A tracked robot's gear motor hangs in a hole in the hull's 2 mm steel side wall. Design the reinforcement on the wall's inner face that holds its screws.

All places are from the sprocket's axis:
- The wall's hole is 63.6 mm; the motor's 63 mm body passes through it.
- Four M6 screws at ±29 mm both ways come from outside through 6.6 mm holes. Their ends reach 6.5 mm past the wall's inner face.
- The floor's bend begins 36 mm below.
- A sheet-steel cross panel, full hull width, stands 48.5 mm behind; its lower edge is 38 mm above the axis.

Loads: 20 N m motor torque, and 2.7 kN upward on the wheel, 44 mm outside the wall. The hull is powder-coated when complete. We build 400 of these a year.

The wheel load tips the motor's flange with 2.7 kN × 44 mm = 119 N m. Shared by screws 58 mm apart, that is about 1 kN in each of two. Two turns of M6 thread in the wall would be poor for that, so the plate is 6 mm S235, which the screws' 6.5 mm just fills.

It is laser-cut and welded to the wall. The four threads are drilled and tapped after welding, so they line up with the wall's holes. They are plugged while the hull is coated, as powder in them would stop the screws. The centre hole is 64.6 mm, 1 mm larger than the wall's: only the wall locates the motor, and a small welding error does no harm.

The plate is 88.5 x 88 mm. It runs down to the floor's bend and back to the cross panel, and its top, 52 mm above the axis, overlaps that panel's lower edge. Welded there, the panel ties both sides together. The two free front corners are rounded to 5 mm.

The part in FreeCAD (millimetres):

```python
"""Drive doubler. x forward from the sprocket's axis."""

import FreeCAD as App
import Part
from FreeCAD import Vector

HULL_L = 510
WALL = 2
BEND_R = 2
WALL_Y = HULL_L / 2
DRIVE_DOUBLER_T = 6
DOUBLER_R = 5
DOUBLER_FOOT, DRIVE_DOUBLER_TOP, DRIVE_DOUBLER_AHEAD = WALL + BEND_R, 92, 40  # the foot, at the floor's bend, and the top are heights above the hull's underside; the last is the reach ahead of the axis
WELD_PLAY = 1  # of two openings that are welded in line, only one locates and the other is so much larger
SPROCKET_Y = 170
SPROCKET_Z = 40
MOTOR_D = 63
MOUNT_STEP, MOUNT_THREAD = 58, 6  # four M6 on a circle of 82
WALL_HOLE = MOTOR_D + 0.6
PANEL_T = 1.5
RECESS = 35
PANEL_Y = WALL_Y - RECESS

behind = PANEL_Y - PANEL_T - SPROCKET_Y
doubler = Part.makeBox(
    behind + DRIVE_DOUBLER_AHEAD,
    DRIVE_DOUBLER_TOP - DOUBLER_FOOT,
    DRIVE_DOUBLER_T,
    Vector(-behind, DOUBLER_FOOT - SPROCKET_Z, 0),
)
front_corners = [
    e for e in doubler.Edges
    if abs(e.CenterOfMass.x - DRIVE_DOUBLER_AHEAD) < 0.01
    and abs(e.CenterOfMass.z - DRIVE_DOUBLER_T / 2) < 0.01
]
doubler = doubler.makeFillet(DOUBLER_R, front_corners)

holes = [Part.makeCylinder((WALL_HOLE + WELD_PLAY) / 2, DRIVE_DOUBLER_T + 2, Vector(0, 0, -1))]
for x in (-MOUNT_STEP / 2, MOUNT_STEP / 2):
    for y in (-MOUNT_STEP / 2, MOUNT_STEP / 2):
        holes.append(Part.makeCylinder(MOUNT_THREAD / 2, DRIVE_DOUBLER_T + 2, Vector(x, y, -1)))
doubler = doubler.cut(holes)

result = doubler
Part.show(result)
```
